Two 6 mm leads pass through the hollow roll joint of a robot's forearm, and they must be kept from its grease and its fast input shaft. Datum is the face of the reducer's output, z toward the elbow. The forearm is bolted to that face. It has a recess 46 mm across and 3 deep there, with a 40 mm hole behind it. The output face holds a 39 x 2 O-ring in a groove 1.5 deep. The reducer's input has a 37 mm bore and turns at up to 2,100 rpm. A 35 x 47 x 7 lip seal is fixed in the elbow from z 81 to 88. Your part turns with the forearm, at up to 470°/s, while the leads twist inside it by up to 200° each way. It carries no load. Yearly need: 300.

The seal sets the outside at 35 mm, which leaves 1 mm all round to the fast input. Because the tube turns with the forearm, the lip sees only 0.14 m/s. C45 gives it a firm track, and I turn the piece from thick-walled tube in two set-ups.

The bore is 30 mm, so the wall is 2.5 and two 6 mm leads have room to twist. Both mouths are eased, so that the leads don't chafe.

A flange of 45.9 mm sits in the forearm's recess. It is 2.9 thick in a depth of 3, so the reducer seats on the forearm and not on the tube. The O-ring then has 1.6 mm for its 2 mm cord. Squeezed by a fifth, it holds the flange down and keeps the grease in.

The tube is 97 long and ends at z 94, 6 mm past the seal. Its last 4 mm taper to 32, to let the lip ride on. A lip seal for a 35 mm shaft wants an end of 32 or less, and the tube can come through the input up to 1 mm off centre. An end of 33.5 would be 1.5 mm too blunt: its edge could catch the lip and cut it. Even at 32 the edge can touch the lip when the tube is that far off, so I round it by 0.3. The taper starts at z 90, still 2 mm past the seal.

CAD program (build123d, mm):

```python
"""Roll tube. z = 0 here is the flange's face on the floor of the forearm's recess, at z -3 from the reducer's output face."""

import math
from build123d import *

def side(way, at=0.0, u=0.0, v=0.0):
    """The plane that looks along way ("+X" ...) at that coordinate. Its origin lies at u, v on the other two axes, in the order x, y, z."""
    k, sign = "XYZ".index(way[1]), 1 if way[0] == "+" else -1
    origin, normal = [u, v], [0, 0]
    origin[k:k] = [at]
    normal[k:k] = [sign]
    return Plane(tuple(origin), x_dir=(0, 1, 0) if k == 0 else (1, 0, 0), z_dir=tuple(normal))


def spot(axis, at, u, v):
    """The point at that coordinate along axis, and at u, v on the other two."""
    return side("+" + axis, at, u, v).origin


def wheels(corners):
    """The fillet circles (u, v, radius) of an anticlockwise polygon of (u, v, radius); a hollow corner's radius is negative."""
    circles = []
    for a, b, c in zip(corners[-1:] + corners[:-1], corners, corners[1:] + corners[:1]):
        into, out = (Vector(*b[:2]) - Vector(*a[:2])).normalized(), (Vector(*c[:2]) - Vector(*b[:2])).normalized()
        r = math.copysign(b[2], into.cross(out).Z)
        centre = Vector(*b[:2]) + Vector(-into.Y - out.Y, into.X + out.X) * (r / (1 + into.dot(out)))
        circles.append((centre.X, centre.Y, r))
    return circles


def wrap(circles, axis="Z", at=0.0, grow=0.0):
    """The outline that runs round these circles like a belt, grown outward, across axis."""
    normals = []
    for a, b in zip(circles, circles[1:] + circles[:1]):
        heading = math.atan2(b[1] - a[1], b[0] - a[0]) - math.acos((a[2] - b[2]) / math.dist(a[:2], b[:2]))
        normals.append(heading)
    rim = lambda c, angle: spot(axis, at, c[0] + (c[2] + grow) * math.cos(angle), c[1] + (c[2] + grow) * math.sin(angle))
    edges = []
    for k, circle in enumerate(circles):
        start, end = normals[k - 1], normals[k]
        sweep = (end - start) % math.tau - math.tau * (circle[2] < 0)
        if abs(circle[2] + grow) > 1e-6:
            edges.append(Edge.make_three_point_arc(rim(circle, start), rim(circle, start + sweep / 2), rim(circle, end)))
        edges.append(Edge.make_line(rim(circle, end), rim(circles[(k + 1) % len(circles)], end)))
    return Wire(edges)


def turned(profile, axis="Z", u=0.0, v=0.0):
    """The solid of revolution of (diameter, coordinate) corners about a line along axis; a third number rounds the corner."""
    corners = [(c[0] / 2, c[1], c[2] if len(c) > 2 else 0) for c in profile]
    if sum(a[0] * b[1] - b[0] * a[1] for a, b in zip(corners, corners[1:] + corners[:1])) < 0:
        corners.reverse()
    solid = Solid.revolve(Face(wrap(wheels(corners), "Y")), 360, Axis.Z)
    return solid.transform_shape(side("+" + axis, 0, u, v).reverse_transform)


def drill(*patterns):
    for h in patterns:
        mouth = [(0, h.head), (h.seat, h.head), (h.seat, 0)] if h.head else [(0, 0)]
        thread = [(h.thread, 0), (h.thread, -h.tapped)] if h.thread else [(h.d, 0)]
        core = [(h.d, -h.tapped)] * (0 < h.tapped < h.depth) + [(h.d, -h.depth)] * (h.tapped < h.depth)
        tool = turned(mouth + thread + core + [(0, -h.depth - 0.3 * h.d * h.blind)])
        add([plane * tool for plane in h.planes()], mode=Mode.SUBTRACT)


ROLL_TUBE = [(32, 0), (45.9, 0), (45.9, 2.9), (35, 2.9), (35, 93), (32, 97, 0.3), (31, 97), (30, 96.5), (30, 1)]


def lathe_piece(profile, *holes):
    with BuildPart() as piece:
        add(turned(profile))
        drill(*holes)
    return piece.part


result = lathe_piece(ROLL_TUBE)
```
